Two swivel castors carry the rear of a greenhouse robot, and this crosspiece joins them to the frame. It lies across two lengthwise frame rails, each 20 mm wide, centred 116 mm either side of the cart's middle, with their tops 171 mm above the floor. The castors' mounting pads, 86 mm across the cart and 104 mm along it, are welded under it, centred 195 mm from the middle with their tops at the same 171 mm. One castor may take 400 N on a bump, and its wheel touches the floor up to 42 mm from the swivel in any direction. The aisle leaves 350 mm each side of the middle; the air is damp. Yearly need: 10.

Rails and pads meet this piece at one level, so a straight tube with a flat underside does the whole job. It is sawn from 50 x 30 x 1.2 mm S235 box section, welded to both and coated with the frame. The coating does not reach far into the bore, and with open ends damp air would rust the 1.2 mm wall from inside. So after coating, the bore is sprayed with cavity wax from both ends, and each end is closed with a plastic plug for 50 x 30 x 1.2 mm tube.

With the castor swung outward, the load acts 195 + 42 − 116 = 121 mm beyond the rail. That gives 48 N m on a section of about 1870 mm³, or 26 MPa. With the castor trailing, the same 42 mm twists the piece with 17 N m; a closed section takes that at about 5 MPa, where an open channel would wring.

The length of 500 mm carries the tube 12 mm past each pad's outer edge, which leaves room for the weld, and stays well inside the aisle, even with a few millimetres more for each plug's head.

The part in CadQuery (millimetres):

```python
"""Outrigger: x across the cart from its middle, y along it from the tube's middle, z up from the underside, which lies 171 above the floor."""

import cadquery as cq

BASE_WALL = 1.2
OUTRIGGER_L = 500
OUTRIGGER_W = 50
OUTRIGGER_H = 30


def tube(length, u, v, wall, r):
    outer = cq.Workplane("XY").box(length, u, v).edges("|X").fillet(r)
    bore = (
        cq.Workplane("XY")
        .box(length, u - 2 * wall, v - 2 * wall)
        .edges("|X")
        .fillet(r - wall)
    )
    return outer.cut(bore)


def make_outrigger():
    piece = tube(OUTRIGGER_L, OUTRIGGER_W, OUTRIGGER_H, BASE_WALL, 3)  # after coating, the bore is waxed and both ends are plugged
    return piece.translate((0, 0, OUTRIGGER_H / 2))


result = make_outrigger()
```
